In an air regulator's setting head this nut turns the rotation of a steel screw into compression of a spring, 60,000 a year, greased for life at 5 to 50 °C. It slides without turning in a hexagonal bore, 30.3 mm across flats at the top of its travel and 30.8 mm at the bottom, and is pushed up by a coil spring of 29 mm outside and 19 mm inside diameter with up to 1,510 N. Measured down from the screw's 20 mm collar, the left-hand M10x1.5 thread runs from 2.5 to 34.25 mm and a 12 mm stop washer lies at 35.75 mm; between collar and washer the nut needs 21.75 mm of travel.

The nut has to slide in a hexagon, carry a spring and run on a steel thread. Brass C360 runs well on greased steel and cuts freely, and hexagon bar of 30 mm across flats already has the guiding faces, so only the ends, spigot and thread are machined.

The 4.5 mm thick hexagon supports the full width of the 29 mm spring's end coil. Below it an 18 mm spigot centres the spring with 0.5 mm all round. It also lengthens the thread, of which 9.5 mm or 6.3 turns engage at full load. At 23 mm² a turn, 1,510 N gives 1,510 / 145 = 10 MPa on the flanks, low enough for slow wear.

The length of 14 mm is what remains of 35.75 mm after 21.75 mm of travel. At the top the bore is opened to 11 mm for 3 mm, so the nut passes the screw's unthreaded 2.5 mm and comes right up to the collar.

The part in build123d (millimetres):

```python
"""Drive nut."""

from build123d import *

SCREW_D = 10
NUT_AF, NUT_H, SPIGOT_D, SPIGOT_H, RUN_OUT = 30, 4.5, 18, 9.5, 2.5
COMMON = Mode.INTERSECT


def turned(*points):
    """An outline of (radius, height) revolved about z; a third number rounds that corner."""
    with BuildPart() as part:
        with BuildSketch(Plane.XZ) as outline:
            Polygon(*[p[:2] for p in points], align=None)
            for r, z, radius in (p for p in points if len(p) == 3):
                fillet(outline.vertices().sort_by_distance((r, z, 0))[0], radius)
        revolve(axis=Axis.Z)
    return part.part


with BuildPart() as nut:
    with BuildSketch():
        RegularPolygon(NUT_AF / 2, 6, major_radius=False)
    extrude(amount=-NUT_H - SPIGOT_H)
    add(turned((SCREW_D / 2, -NUT_H - SPIGOT_H), (SPIGOT_D / 2 - 1, -NUT_H - SPIGOT_H), (SPIGOT_D / 2, 1 - NUT_H - SPIGOT_H), (SPIGOT_D / 2, -NUT_H),
               (NUT_AF, -NUT_H), (NUT_AF, 0), (SCREW_D / 2 + 0.5, 0), (SCREW_D / 2 + 0.5, -RUN_OUT - 0.5), (SCREW_D / 2, -RUN_OUT - 0.5)), mode=COMMON)

result = nut.part
```
